- Job: anchor the braid of a data cable in a two-part metal clamp, and shield the signal pairs inside from the clamp's squeeze.
- Cable: braid 5.4 mm outside, jacket 6.8 mm. The jacket is cut back; its end is the datum.
- The braid is folded back over this piece and wrapped in foil, 0.3 mm together. The clamp's ribs bite 0.1 mm into that layer and must find firm support.
- The clamp will be bored to suit, within 9 mm diameter and 7 mm forward of the datum. Right behind the datum stands a clamp wall with a 7.2 mm bore, which can take axial load.
- Worst load: a 125 N tug on the cable, toward the jacket.
- The joint carries shield current, at 0 to 70 °C, against nickel-plated metal.
- 100,000 a year.

It must conduct, resist crushing and cost little at 100,000 a year. Brass wire, cold headed to a flanged cup and then pierced, does that without much waste. Nickel plating matches the clamp.

The 5.6 bore slides over the 5.4 braid. A wall of 0.45 makes the sleeve 6.5 outside, and its 5.6 length gives the ribs a firm seat. The sleeve's edges are rounded by 0.2, so the nose doesn't cut the braid where it folds back.

At the jacket's end a flange 8.2 across and 0.5 thick catches the wall behind. It overlaps the 7.2 bore by 0.5 all round, which is 12.1 mm², so 125 N gives 10 MPa of bearing pressure. Shear where the flange meets the sleeve is 125 / (π x 6.5 x 0.5) = 12 MPa. Both are low for brass. Bending there is higher: the wall pushes 0.6 outside the sleeve, which gives 125 x 0.6 / (π x 6.5 x 0.5² / 6) = 88 MPa. Cold-headed brass yields above 250 MPa, so the flange holds, but it mustn't be annealed after heading: soft brass yields near 100 MPa.

The part in OpenSCAD (millimetres):

```openscad
/*
Braid ferrule. Slid over the braid up to the jacket. It keeps the clamp's squeeze off the pairs, and its flange takes a tug on the cable.

x runs toward the jacket, whose end, the datum, is at x = 63.9. The cable's axis is at y = 0, z = 3.25 (SEAM), where the clamp's halves meet.
*/

$fn = 96;

CARD_THICK = 1;
CARD_Z = 2.25;
SEAM = CARD_Z + CARD_THICK;
FERRULE_X = [58.3, 63.9];
FERRULE_D = 6.5;
FERRULE_BORE = 5.6;
FERRULE_R = 0.2;
FLANGE_D = 8.2;
FLANGE_THICK = 0.5;

// Points of a quarter arc of radius FERRULE_R about c, from angle a to angle b.
function fillet_arc(c, a, b) =
    let (steps = $fn / 4)
    [for (i = [0 : steps])
        let (t = a + (b - a) * i / steps)
        c + FERRULE_R * [cos(t), sin(t)]];

// The plane across the cable at x, about its axis; z of the children runs along x.
module cable_plane(x) {
    translate([x, 0, SEAM])
        rotate([0, 90, 0])
            children();
}

module ferrule() {
    length = FERRULE_X[1] - FERRULE_X[0];
    flange = length - FLANGE_THICK;
    bore_r = FERRULE_BORE / 2;
    tube_r = FERRULE_D / 2;

    cable_plane(FERRULE_X[0])
        rotate_extrude()
            polygon(concat(
                fillet_arc([bore_r + FERRULE_R, FERRULE_R], 180, 270),
                fillet_arc([tube_r - FERRULE_R, FERRULE_R], 270, 360),
                // inner corner between tube and flange
                fillet_arc([tube_r + FERRULE_R, flange - FERRULE_R], 180, 90),
                [[FLANGE_D / 2, flange], [FLANGE_D / 2, length]],
                fillet_arc([bore_r + FERRULE_R, length - FERRULE_R], 90, 180)
            ));
}

ferrule();
```
